One of three phases in a 7.65 V brushless motor; 50 a year. Datum: the axis and the underside of the plastic core.

This phase fills the teeth at 80, 200 and 320° of nine. Stems are 2.5 mm wide and 30 high, with room from radius 15 to 18.6. Slot openings are 1.7 mm, and the next teeth carry equal coils. A turning end wall passes 8 mm above the core.

With a second phase in series it must give 0.009 to 0.012 N m/A in an effective field of 0.075 T, and have at most 0.4 ohm itself. It carries 2.2 A lasting and 5 A for 10 s.

It starts in a ferrule 5 mm below the core, pointing out at 115°, 3.5 mm clockwise of the radius. It ends in a shared ferrule in the slot at 60°, radius 16.5. Below the core a post reaches radius 12.5, and the other phases' links run at radius 13.4, 2.7 and 3.4 mm down.

The torque constant sets the turns. With 23 on each tooth, two phases have 276 conductors of 30 mm at 16.6 mm mean radius: 276 × 0.075 × 0.030 × 0.0166 = 0.0103 N m/A.

The wire is enamelled copper, 0.6 mm bare and 0.63 mm over the enamel, which passes the 1.7 mm opening. About 5.7 m gives 0.0172 × 5.7 / 0.283 = 0.35 ohm.

The turns lie in five layers of up to five, and step to their next place over the top of the tooth. The end turns rise 7.1 mm; a sixth layer would reach 8.4 mm and touch the turning wall.

All three coils are wound by hand from one length, in the same direction, so there is no joint between them. The links run round the post at 13.4 mm radius, 4.1 mm below the core, under those of the other phases.

CAD program (build123d, mm):

```python
"""Winding A."""

import math
from build123d import *

STATOR_SEAT = 12.5
OUTLET_ANGLE = 115
LEAD_H = 7.5
LEAD_PITCH = 3.5
TEETH = 9
STATOR_L = 30
STEM_W = 2.5
SCREW_HEAD_H = 3
PHASES = 3
ENAMELLED_D = 0.63
WIRE_PITCH, WIRE_BEND, CROSSOVER_RISE = 0.65, 0.9, 0.65
TURNS, LAYERS, WIRES_A_LAYER, FIRST_WIRE_R = 23, 5, 5, 15.3
FIRST_TOOTH = 2 * 360 / TEETH  # the second tooth stands over the outlet
LINK_R, LINK_DROP, LINK_STEP, LINK_CHORD = 13.4, 2.7, 0.7, 20  # the links lie one under another round the post
TAIL_R, TAIL_KNEE, TAIL_SWING, SLOT_ENTRY = 14.2, 1.3, 30, 0.2
FERRULE_BORE = 1.4
FERRULE_L = 6
SLEEVE_D, SLEEVE_L, SPLICE_X = 2.3, 7, 18.5
STAR_ANGLE, STAR_H = FIRST_TOOTH - 180 / TEETH, 1  # the star point is tucked into the slot between the last coil and the first
STAR_R = (STEM_W / 2 + LAYERS * WIRE_PITCH + SLEEVE_D / 2) / math.sin(math.pi / TEETH)
BASE_Z = SCREW_HEAD_H
STATOR_Z = BASE_Z + STATOR_SEAT


def polar(radius, angle, z):
    return Vector(radius, 0, z).rotate(Axis.Z, angle)


OUTLET = Location((0, 0, LEAD_H), (0, 0, OUTLET_ANGLE))


def splice_place(phase):
    """Where a phase meets its lead: the sleeve's inner end, with z along the lead."""
    return Pos(0, 0, BASE_Z) * OUTLET * Pos(SPLICE_X, (phase - 1) * LEAD_PITCH, 0) * Rot(0, 90, 0)


STAR_PLACE = Rot(0, 0, STAR_ANGLE) * Pos(STAR_R, 0, STATOR_Z + STAR_H)


def in_ferrule(place, clock, along):
    """A point on the line along which a wire enters a ferrule and lies against its wall."""
    beside = polar((FERRULE_BORE - WIRE_PITCH) / 2, clock, along)
    return (Pos(0, 0, -STATOR_Z) * place * Pos(beside)).position


def round_post(start, end, level):
    """Corners on the circle of the links, from one angle to another."""
    chords = math.ceil(abs(end - start) / LINK_CHORD)
    return [(polar(LINK_R, start + (end - start) * k / chords, level), WIRE_BEND) for k in range(chords + 1)]


def coil_corners(tooth):
    """One coil, layer on layer; the wire steps to its next place over the top of the tooth."""
    seats = [(FIRST_WIRE_R + WIRE_PITCH * (WIRES_A_LAYER - 1 - k if layer % 2 else k), layer)
             for layer in range(LAYERS) for k in range(WIRES_A_LAYER)][:TURNS + 1]
    side = [STEM_W / 2 + (layer + 0.5) * WIRE_PITCH for layer in range(LAYERS)]
    corners = []
    for (x0, layer0), (x1, layer1) in zip(seats, seats[1:]):
        y0, y1 = side[layer0], side[layer1]
        over = math.hypot(x1 - x0, y0 + y1) / 2
        top = STATOR_L + over + (layer0 + layer1) / 2 * CROSSOVER_RISE
        corners += [((x0, -y0, top), over), ((x1, y1, top), over), ((x1, y1, -y1), y1), ((x1, -y1, -y1), y1)]
    return [(Vector(point).rotate(Axis.Z, tooth), radius) for point, radius in corners[:-2]]


def winding_corners(phase):
    """The corners of one phase's wire and their bend radii, from its lead over three teeth to the star point."""
    level, first_side = -LINK_DROP - (PHASES - 1 - phase) * LINK_STEP, -(STEM_W + WIRE_PITCH) / 2
    teeth = [FIRST_TOOTH + k * 360 / TEETH for k in range(phase, TEETH, PHASES)]
    # From the splice in toward the post; the two outer phases swing aside under the links to their first teeth
    splice, aside = splice_place(phase), (phase - 1) * TAIL_SWING
    tip, approach = in_ferrule(splice, 0, FERRULE_L), in_ferrule(splice, 0, TAIL_R - SPLICE_X - WIRE_PITCH)
    corners = [(tip, 0)]
    if aside:
        corners += [(approach, WIRE_BEND), (polar(LINK_R, OUTLET_ANGLE + aside, tip.Z), WIRE_BEND)]
    for tooth in teeth:
        # In under the ring, and up into the slot
        way_in = [(TAIL_R, first_side, tip.Z if tooth == teeth[0] else level),
                  (TAIL_R, first_side, -TAIL_KNEE), (FIRST_WIRE_R, first_side, -SLOT_ENTRY)]
        corners += [(Vector(point).rotate(Axis.Z, tooth), WIRE_BEND) for point in way_in] + coil_corners(tooth)
        # Down from the coil, and round the post to the next tooth or toward the star point
        last = corners[-1][0]
        corners.append((Vector(last.X, last.Y, level), WIRE_BEND))
        if tooth != teeth[-1]:
            corners += round_post(tooth + LINK_CHORD, tooth + 360 / PHASES - LINK_CHORD, level)
        elif phase != PHASES - 1:
            corners += round_post(tooth + LINK_CHORD, 360 + STAR_ANGLE, level)
    # Out along the last slot, and up into the star point's ferrule
    clock = (phase + 1) * 360 / PHASES
    return corners + [(in_ferrule(STAR_PLACE, clock, level - STAR_H), WIRE_BEND), (in_ferrule(STAR_PLACE, clock, (SLEEVE_L + FERRULE_L) / 2), 0)]


def wire_bends(corners):
    """For each corner: where its bend starts, its middle, where it ends, and its angle."""
    bends = []
    for (before, _), (corner, radius), (after, _) in zip(corners, corners[1:], corners[2:]):
        way_in, way_out = (corner - before).normalized(), (after - corner).normalized()
        half = math.radians(way_in.get_angle(way_out)) / 2
        middle = corner + (way_out - way_in).normalized() * radius * (1 / math.cos(half) - 1)
        reach = radius * math.tan(half)
        bends.append((corner - way_in * reach, middle, corner + way_out * reach, math.degrees(2 * half)))
    return bends


corners = winding_corners(0)
diameter = ENAMELLED_D

here, edges = corners[0][0], []
for start, middle, end, _ in wire_bends(corners):
    if (start - here).length > 1e-6:
        edges.append(Edge.make_line(here, start))
    edges.append(Edge.make_three_point_arc(start, middle, end))
    here = end
path = Wire(edges + [Edge.make_line(here, corners[-1][0])])
with BuildPart() as wire:
    with BuildSketch(Plane(corners[0][0], z_dir=corners[1][0] - corners[0][0])):
        Circle(diameter / 2)
    sweep(path=path, clean=False)

result = wire.part
```
